The front pivot of each armrest ends in a round white acetal cap. We want a ring around it, so that the joint reads as a machined bearing.

The cap is 52.0 mm in diameter, and its straight side stands 6 mm above the armrest's outer face before the edge slopes in. The armrest's end behind it is a disc of 58 mm, its outer edge chamfered by 2.5 mm, so the flat face is 53 mm across; the ring must not stand out past the 58 mm. It has to stay on without screws or glue showing, through normal handling, and carries no other load.

One goes on each side of the chair: 20 a year.

Holding without screws or glue in sight points to a light press fit. The bore is 51.9 mm on a 52.0 mm cap. Acetal is far softer than steel, so the cap gives by that 0.1 mm and grips the ring.

The press alone doesn't hold in the cold. Acetal shrinks by about 0.11 mm per metre and degree, stainless by 0.017, so on 52 mm the press loses 0.005 mm a degree. It is gone some 20 degrees below the temperature of fitting, sooner once the acetal has crept, and a ring that is only pressed on can then fall off. So I also glue it, with a bead of elastic adhesive between its back and the armrest's chamfer, kept 1 mm in from the ring's rim so that it doesn't show from the front. Edge-on one can see into the gap, so the adhesive is the armrest's white and wiped smooth, to pass for part of the armrest. The chamfer runs round the free two thirds of the armrest's end; on the other third the ring lies flat and gets no bead. That leaves over 100 mm² of bond, plenty for a ring of 7 g.

The outside is 57 mm, half a millimetre inside the armrest's end all round, which leaves a band 2.55 mm wide. Round the free end only the inner 0.55 mm of it lies on the flat face; the rest stands over the chamfer, with a gap that opens to 2.3 mm at the rim, where the ring's edge is broken. At 2 mm thick the ring covers a third of the cap's straight side, and white stays visible above it.

I cut it from 2 mm stainless 304 sheet by laser. Turning would waste most of a 57 mm bar on so thin a ring, and stainless stays bright without plating. A laser's bore varies by about as much as the press fit itself, so the first rings of each batch should be tried on a cap. The laser leaves the edges sharp where hands pass, so both outer ones are broken by 0.3 mm before the ring is fitted. The bore's edges stay square: they lie against the cap.

The part in CadQuery (millimetres):

```python
"""Cap ring."""

import cadquery as cq

CAP_D = 52
CAP_RING = (57, 2)
CAP_PRESS = 0.1  # lost in the cold, so the ring is glued to the armrest too
EDGE = 0.3

outside, length = CAP_RING

result = (
    cq.Workplane("XY")
    .circle(outside / 2)
    .circle((CAP_D - CAP_PRESS) / 2)
    .extrude(length)
    # the outer edges are broken, as hands pass there
    .edges(cq.selectors.RadiusNthSelector(-1))
    .chamfer(EDGE)
)
```
